- Ledge on which the left edge of a hutch's pull-out tray slides; it also carries the ends of two crossbars.
- Datum: the front panel's inner face, and the tray's underside. The back panel is at 524 mm.
- It is fixed to the inner faces of two posts, 35 wide, one at each end. Their pilot holes for 3.5 × 32 mm screws are 17.5 mm from the panels and 17.5 below the tray, and 15 deep.
- The tray's edge runs 2 mm from the posts' inner faces.
- The crossbars are centred at 305 and 513 mm. Each has two 6 mm dowels projecting 12 mm, at 9.5 and 25.5 below the tray. Their ends stand 18 mm from the posts.
- The crossbars must come away again, with their dowels.
- Worst load: 80 N down at the front crossbar.
- Damp bedding above; 5,000 a year.

The crossbars end 18 mm from the posts, so the runner is 18 mm thick. That puts 16 mm of ledge under the tray's edge. It is 523 mm long, 1 mm less than the space between the panels.

It is 35 mm high, which centres both screws and leaves 6.5 mm of wood above the upper dowel holes. With 80 N at the front crossbar, the bending moment is 80 × 201.5 × 287.5 / 489 = 9,500 N·mm. Less the dowel holes, the section carries that at about 3 MPa.

Stained spruce strip serves, cut square and jig-drilled. The dowel holes are 13 mm deep for 12 mm of dowel, and blind. The dowels go in dry, so the frame comes apart. Both screws are countersunk in the inner face. The rear crossbar covers one of them, so the runner must be screwed on first.

The part in CadQuery (millimetres):

```python
"""Left runner. The origin is its middle, 262 behind the front panel's inner face and 17.5 below the tray's underside; +X points into the hutch, +Y to the back."""

import cadquery as cq

DEPTH = 560
BAR, THICK = 35, 18  # section of all frames; edges that sanding eases are drawn sharp
SIDE = DEPTH - 2 * THICK
FIT, RELIEF = 0.2, 1  # play across and along a joint
DOWEL = 6
DOWEL_IN_FACE = 12
DOWEL_PITCH = 16
FRAME_SCREW = (3.5, 32)
GAP = 2
TRAY_DEPTH = DEPTH - THICK - GAP
RIM = 12
TRAY_BACK_Y = TRAY_DEPTH - RIM
HATCH_DEPTH = 190
HATCH_Y = TRAY_BACK_Y - RIM / 2 - HATCH_DEPTH
RAMP_Y = HATCH_Y + HATCH_DEPTH / 2
RAMP_WIDTH = HATCH_DEPTH
BEARER_Y = RAMP_Y - (RAMP_WIDTH + THICK) / 2, RAMP_Y + (RAMP_WIDTH + THICK) / 2
BOTH = (-1, 1)

result = (
    cq.Workplane("XY")
    .box(THICK, SIDE - RELIEF, BAR)
    .faces(">X")
    .workplane(origin=(0, 0, 0))
    .pushPoints([(s * (SIDE - BAR) / 2, 0) for s in BOTH])
    .cskHole(FRAME_SCREW[0] + FIT, 2 * FRAME_SCREW[0], 90)
    .pushPoints([(y - DEPTH / 2, s * DOWEL_PITCH / 2) for y in BEARER_Y for s in BOTH])
    .hole(DOWEL, DOWEL_IN_FACE + RELIEF)
)
```
